- Holds an electric thruster under a survey boat, leads water to it and keeps weed out.
- Datum: thruster axis at the motor carrier's mid-plane; x aft, z up.
- Hull: flat underside at z = 30. A recess above the axis is 75 mm wide there and 36 mm wide at its roof, z = 47. Blind M4 inserts at (-135, ±34) and (62, ±43).
- Foam seal: bonded in the recess, presses on the barrel from x = 11 to 17, so that the intake draws no air from the transom.
- Motor: enters from aft. Four struts end on an 81.9 mm circle from x = -8 to 8, with radial M3 threads at x = 0, at top, bottom and sides. Its nose reaches x = -72.
- Cable stem: 16 mm, rises from the nose at x = -47.
- Outlet ring: spigot 82.6 mm across, from x = 37 to 51; three radial M3 inserts at x = 44, at the bottom and 60 degrees either side.
- Loads: 150 N thrust; 60 N standing ashore, five times that in a bump.
- Salt water, grit. 600 a year.

Barrel, weed guard and mounting flange share so many curves that making them apart would mean joints in the flow. At 600 a year one injection moulding pays for its tool. PP with 30% glass is stiff, takes up hardly any water and stands knocks.

- **Barrel.** It is 90 mm outside, which clears the recess roof by 2 mm. The bore widens from 81.9 to 83.2 mm, so that its slide draws out aft. The wall is about 4 mm forward and 3.4 mm aft.
- **Guard.** Eleven bars slope down towards the barrel, so weed slides along them. The lower slots draw downward and the upper ones sideways. The top stays open for the stem. The uppermost bar on each side runs from the barrel's wall into the flange. Without it each side would be open under the flange, 24 mm high at the barrel and closing about 64 mm ahead of it, against some 7.5 mm between the bars, and weed would get in there. The bar is 9 mm high, which leaves about 7.5 mm below and above it.
- **Flange.** It is 3 mm thick and lies against the hull. Thrust acts 30 mm below it, and the screws stand 197 mm apart: 150 x 30/197 = 23 N of pull, shared by two screws.

Holes for the radial screws are drilled and countersunk from outside, so every screw is reached without opening the motor.

The part in build123d (millimetres):

```python
"""Duct. The origin lies on the thruster's axis at the barrel's mouth, 13 mm ahead of the brief's datum."""

import math
from build123d import *

CHINE = 75
THRUSTER_Z = 45
DUCT_X, DUCT_LENGTH, DUCT_D, DUCT_BORE, DUCT_TAPER = 908, 64, 90, 82, 1.2
GUARD = [(3, 0), (-16, 1), (-38, 8), (-60, 21), (-84, 38), (-108, 57), (-132, 77)]  # the bars' rise ahead of the duct
GUARD_SLOTS = [(6, 16, 0), (28, 38, 0), (50, 60, 90), (72, 82, 90), (94, 104, 90)]  # from, to and line of draw, in degrees from the bottom
MOUNT_X, MOUNT_HALF, MOUNT_GAP, MOUNT, MOUNT_SCREWS = (-136, 92), 51, 33, 3, [(-122, 34), (75, 43)]
CAN_X = 885
CARRIER_Z = (28, 44)
SPIGOT = 14
OUTLET_SCREWS = (120, 180, 240)


def tan(degrees):
    return math.tan(math.radians(degrees))


def oblong(x0, x1, y0, y1, r):
    return [(x0, y0, r), (x1, y0, r), (x1, y1, r), (x0, y1, r)]


def outline(corners, z=0.0, inset=0.0):
    """A level face bounded by straights and arcs: the polygon of corners (x, y, radius), moved inward by inset."""
    points = [Vector(x, y, z) for x, y, _ in corners]
    radii = [r for *_, r in corners]
    if sum(a.cross(b).Z for a, b in zip(points, points[1:] + points[:1])) < 0:
        points, radii = points[::-1], radii[::-1]
    arcs = []
    for before, p, after, r in zip(points[-1:] + points[:-1], points, points[1:] + points[:1], radii):
        a, b = (p - before).normalized(), (after - p).normalized()
        half = math.atan2(a.cross(b).Z, a.dot(b)) / 2
        inward = Vector(0, 0, 1).cross(a + b).normalized()
        p, r = p + inward * (inset / math.cos(half)), math.copysign(r, half) - inset
        arcs.append((p - a * (r * math.tan(half)), p + inward * (r / math.cos(half) - r), p + b * (r * math.tan(half))))
    rim = []
    for arc, following in zip(arcs, arcs[1:] + arcs[:1]):
        rim += [Edge.make_three_point_arc(*arc), Edge.make_line(arc[2], following[0])]
    return Face(Wire(rim))


SIDES = (-1, 1)  # port, starboard


def turned(*profile):
    """The solid that a closed profile of (diameter, z) sweeps about z."""
    return Solid.revolve(Face(Wire.make_polygon([(d / 2, 0, z) for d, z in profile])), 360, Axis.Z)


def mirrored(places):
    return [(x, side * y) for x, y in places for side in SIDES]


def radial(angle, r, z):
    """A place on a cylinder about z, with its own z pointing outward."""
    return Rot(0, 0, angle) * Pos(r, 0, z) * Rot(0, 90, 0)


def countersunk_hole(depth):
    """For an M3 countersunk screw whose head ends at z = 0."""
    return turned((0, 1), (8.72, 1), (3.4, -1.66), (3.4, -depth), (0, -depth))


MOUNT_HOLES = mirrored(MOUNT_SCREWS)
STRUTS = [(angle, sum(CARRIER_Z) / 2) for angle in (0, 90, 180, 270)]
SUNK = 0.2  # heads on a round wall lie this far under its crest


def on_axis(x, y=0.0, z=0.0):
    """A place on a thruster's axis, with its own z pointing aft and its x up."""
    return Plane((x, y, z), x_dir=(0, 0, 1), z_dir=(1, 0, 0)).location


DUCT_TOP = CHINE - THRUSTER_Z
OUTLET_GAP = oblong(DUCT_LENGTH - 0.5, MOUNT_X[1] + 10, -MOUNT_GAP - 2, MOUNT_GAP + 2, 0.5)
DUCT_THROAT = [(0, -1), (DUCT_BORE - 0.1, -1), (DUCT_BORE + DUCT_TAPER, DUCT_LENGTH - 0.5), (DUCT_BORE + DUCT_TAPER + 1, DUCT_LENGTH)]


def guard_loft(section):
    """A section (up, across) carried forward along the guard's rise."""
    return Solid.make_loft([on_axis(x, 0, rise) * section for x, rise in GUARD])


def trough(r, height):
    """A half circle under two drafted walls, whose top falls outward by 2 degrees to draw sideways."""
    y = r + height * tan(1)
    return Wire([Edge.make_three_point_arc((0, r), (-r, 0), (0, -r)), *Wire.make_polygon([(0, -r), (height, -y), (height + y * tan(2), 0), (height, y), (0, r)], close=False).edges()])


def guard_room():
    """The room inside the guard, open upward."""
    return guard_loft(trough(DUCT_BORE / 2 - 0.5, 90)).split(Plane.YZ, Keep.BOTTOM)


def slot_side(angle, lean):
    """A line through the guard's wall, at an angle from the bottom."""
    middle = Vector(-(DUCT_D + DUCT_BORE) / 4, 0).rotate(Axis.Z, angle)
    return [middle + Vector(k, 0).rotate(Axis.Z, lean) for k in (6, -6)]


def duct_moulding():
    """Barrel, weed guard and mounting flange in one, about the x axis from the barrel's mouth. The lower slots draw downward, the upper ones sideways."""
    slots = [[*slot_side(a, min(a, pull - 2)), *reversed(slot_side(b, max(b, pull + 2)))] for a, b, pull in GUARD_SLOTS]
    with BuildPart() as duct:
        add(guard_loft(trough(DUCT_D / 2 - 0.5, 19.5)))  # at the barrel the uppermost bars end 7.5 under the flange
        add([guard_loft(Wire.make_polygon([(p.X, side * p.Y) for p in slot])) for slot in slots for side in SIDES], mode=Mode.SUBTRACT)
        split(bisect_by=Plane.XY.offset(DUCT_TOP - 1), keep=Keep.BOTTOM)
        with BuildSketch(Plane.XY.offset(DUCT_TOP - MOUNT)):
            add(outline(oblong(*MOUNT_X, -MOUNT_HALF, MOUNT_HALF, 8)))
            with Locations((-5, 0)):
                Rectangle(MOUNT_X[1] + 10, 2 * MOUNT_GAP, align=(Align.MIN, Align.CENTER), mode=Mode.SUBTRACT)
            add(outline(OUTLET_GAP), mode=Mode.SUBTRACT)
        extrude(amount=MOUNT)
        add(guard_room(), mode=Mode.SUBTRACT)
        add(on_axis(0) * turned((0, 0), (DUCT_BORE + 1, 0), (DUCT_D, 1.5), (DUCT_D, DUCT_LENGTH - 1.5), (DUCT_D - 3, DUCT_LENGTH), (0, DUCT_LENGTH)))
        add(on_axis(0) * turned(*DUCT_THROAT, (0, DUCT_LENGTH)), mode=Mode.SUBTRACT)
    return duct.part


DUCT_SCREWS = ([on_axis(CAN_X - DUCT_X) * radial(a, DUCT_D / 2 - SUNK, z) for a, z in STRUTS]
               + [on_axis(DUCT_LENGTH) * radial(a, DUCT_D / 2 - SUNK, -SPIGOT / 2) for a in OUTLET_SCREWS])

with BuildPart() as duct:
    add(duct_moulding())
    with Locations([(x, y, DUCT_TOP) for x, y in MOUNT_HOLES]):
        Hole(2.25, MOUNT)
    add([at * countersunk_hole(5) for at in DUCT_SCREWS], mode=Mode.SUBTRACT)

result = duct.part
```
